This casing encloses the gearmotor of a slim robot-carried valve and carries a circuit board and a cap at its top. Heights count from its foot.
- Below: a collar with a 28.5 mm shoulder and a male M26 x 1 thread, 6.5 high including a 1.5 relief.
- Inside: a gearmotor 22 across that ends at 67.5. Its leads need at least 10 mm of height to coil, under a plug that hangs 6 below the board.
- Board: 24.8 across, 1.6 thick, resting on its rim. A 2 x 4 mm pin at the back must key its 2.2 mm notch.
- Cap: 28.5 across, with a nose 24.96 across and 7 long. An O-ring between nose and board needs 1.2 mm.
- Two M2.5 screws hold the cap, 30 degrees either side of the back and 3.3 under its shoulder.
- The cap's shoulder may stand no higher than 100.
- Dry, without pressure; carried by a robot. 400 a year.

Nothing here carries much load, so the tube can be light: aluminium 6061-T6, turned from drawn tube so that little is bored away, and anodised.

Its outside is 28.5, flush with collar and cap. The 24 mm bore leaves 1 mm round the motor and a 2.25 wall. The lower end is tapped M26 x 1 for 8 mm, deeper than the collar's 6.5 mm stud, so the tube's face seats on the shoulder.

The board rests on a step where the bore opens to 25. I put the step at 84.7: that is 17.2 above the motor, 6 for the plug and 11.2 for the coiled leads. Board, O-ring gap and nose add 1.6 + 1.2 + 7, which makes the tube 94.5 long.

A 1.98 hole at the back, 0.4 above the step, grips the board's pin by a light press. Two 2.7 clearance holes at 91.2 let the cap's screws through. All three holes are radial and can be drilled from outside.

The model, in CadQuery:

```python
"""Pen tube."""

import math
import cadquery as cq

M26_FINE = (26, 1)  # diameter, pitch
CLEARANCE = {2: 2.2, 2.5: 2.7, 3: 3.4, 4: 4.5}
LIGHT_PRESS = 0.01
LEAD_IN, EDGE = 0.4, 0.2
GLAND_DEPTH = 0.8
TUBE_D = 28.5
TUBE_BORE = 24
TUBE_TAPPED = 8
CAP_NOSE_D = 25
CAP_SCREW_Z = -3.3
CAP_SCREW_ANGLES = (60, 120)
BOARD_T = 1.6
BOARD_RING = (22, 1.5)
BOARD_PIN = (2, 4)
BOARD_PIN_Z = 0.4
PEN_TUBE_L = 94.5
PEN_CAP_NOSE = 7
PEN_BOARD_DEPTH = PEN_CAP_NOSE + GLAND_DEPTH * BOARD_RING[1]


def radial_hole(d, z, angle):
    """A tool for a hole through one wall of the tube, from the axis outwards."""
    a = math.radians(angle)
    plane = cq.Plane(origin=(0, 0, z), xDir=(0, 0, 1), normal=(math.cos(a), math.sin(a), 0))
    return cq.Workplane(plane).circle(d / 2).extrude(TUBE_D)


thread_d, pitch = M26_FINE
seat = PEN_TUBE_L - PEN_BOARD_DEPTH - BOARD_T

# the tube, with its thread and relief below and the cap's seat above
piece = (
    cq.Workplane("XY")
    .circle(TUBE_D / 2)
    .circle(TUBE_BORE / 2)
    .extrude(PEN_TUBE_L)
    .faces("<Z").workplane().hole(thread_d - pitch, TUBE_TAPPED + 2)
    .faces("<Z").workplane().hole(thread_d, TUBE_TAPPED)
    .faces(">Z").workplane().hole(CAP_NOSE_D, PEN_TUBE_L - seat)
)

# outer edges, thread mouth and lead-in for the cap
piece = (
    piece
    .faces("<Z or >Z").edges(cq.selectors.RadiusNthSelector(-1)).chamfer(EDGE)
    .faces("<Z").edges(cq.selectors.RadiusNthSelector(0)).chamfer(EDGE)
    .faces(">Z").edges(cq.selectors.RadiusNthSelector(0)).chamfer(LEAD_IN)
)

# cap screws
for angle in CAP_SCREW_ANGLES:
    piece = piece.cut(radial_hole(CLEARANCE[2.5], PEN_TUBE_L + CAP_SCREW_Z, angle))

# board pin
piece = piece.cut(radial_hole(BOARD_PIN[0] - 2 * LIGHT_PRESS, seat + BOARD_PIN_Z, 90))

result = piece
```
